- Steps a motor's speed down 13:1 to drive a lead screw, and slips in a friction clutch at overload.
- Worm: hardened and polished, two starts, right-handed, axial pitch 4 mm, pressure angle 20°, lead angle 11°. It is 15.4 mm outside and 9.7 at the root, its axis 23 mm from the wheel's and square to it.
- Hub under the wheel: 15.95 mm in diameter.
- Clutch faces 10.9 mm apart. Between them go the wheel and two bonded linings, each 1 mm thick, 17 to 31 in diameter, on 0.1 mm of glue.
- Housing bore round it: 37 mm at its narrowest.
- Torque 3.6 N m at 390 rpm; up to 6.4 N m when slipping.
- Lubrication: grease for life. Duty 10%.
- Quantity: 5,000 a year.

Thirteen to one from two starts means 26 teeth. The worm's 4 mm pitch then gives a pitch diameter of 26 x 4 / π = 33.1 mm. The material is CuSn12 bronze, which runs well against a hard worm and can bed in to it.

Bore and throat are turned in one chucking and the teeth hobbed at 11°. The rim is 36.2 across, with a shallow throat of 5.15 mm radius that clears the worm's root by 0.3 mm. A hob fed along the axis leaves helical flanks that don't wrap round the worm, so new teeth touch in spots. The gear needs a run-in under rising load, and its life is still to be tested.

The wheel is 8.7 wide, which is what linings and glue leave of the 10.9 gap. The 16 mm bore has 0.05 play on the hub, so it can slip. Tooth load is 3.6 / 0.0166 = 220 N, or 390 N at slip. The tooth gaps reach 0.5 mm under the linings' outer edge.

The part in CadQuery (millimetres):

```python
"""Worm wheel. The rim is throated round the worm. The hob feeds along the axis, so the flanks are helical; they bed in to the worm in the run-in."""

from math import acos, atan, cos, degrees, pi, radians, sin, tan
import cadquery as cq

CENTRES = 23
TEETH, STARTS, MODULE, HELIX, PRESSURE_ANGLE, TIP_CLEARANCE = 26, 2, 1.25, 11, 20, 0.3
WORM_ROOT_D = 9.7
WORM_LEAD = 8
WHEEL_D, WHEEL_W, WHEEL_PITCH_R = 36.2, 8.7, TEETH * WORM_LEAD / STARTS / 2 / pi
HUB_D = 16


def half(*points):
    """A half section through (diameter, z) points, to be revolved."""
    return cq.Workplane("XZ").polyline([(d / 2, z) for d, z in points]).close()


WHEEL_RIM = [(WHEEL_D - 1, WHEEL_W / 2), (WHEEL_D, WHEEL_W / 2 - 0.5)]
THROAT_R = WORM_ROOT_D / 2 + TIP_CLEARANCE


def tooth_gap(length):
    """One involute gap, twisted to the worm's lead angle."""
    pressure = atan(tan(radians(PRESSURE_ANGLE)) / cos(radians(HELIX)))
    root, twist = WHEEL_PITCH_R - 1.25 * MODULE, length * tan(radians(HELIX)) / WHEEL_PITCH_R

    def flank(r, side):
        roll = acos(min(WHEEL_PITCH_R * cos(pressure) / r, 1))
        angle = side * (pi / 2 / TEETH + tan(roll) - roll - tan(pressure) + pressure) + twist / 2
        return -r * cos(angle), r * sin(angle)

    left, right = [[flank(root + (WHEEL_D / 2 + 0.3 - root) * k / 6, side) for k in range(7)] for side in (1, -1)]
    return (
        cq.Workplane("XY", origin=(0, 0, -length / 2))
        .moveTo(*left[0])
        .spline(left[1:], includeCurrent=True)
        .lineTo(*right[-1])
        .spline(right[-2::-1], includeCurrent=True)
        .close()
        .twistExtrude(length, degrees(twist))
    )


gap = tooth_gap(WHEEL_W + 1).val()
gaps = cq.Workplane("XY").polarArray(0, 180 / TEETH, 360, TEETH).eachpoint(lambda loc: gap.moved(loc))

wheel = (
    half((HUB_D, WHEEL_W / 2), *WHEEL_RIM, *[(d, -z) for d, z in reversed(WHEEL_RIM)], (HUB_D, -WHEEL_W / 2))
    .revolve(360, (0, 0, 0), (0, 1, 0))
    .cut(cq.Workplane(obj=cq.Solid.makeTorus(CENTRES, THROAT_R)))
    .cut(gaps)
)

result = wheel
```
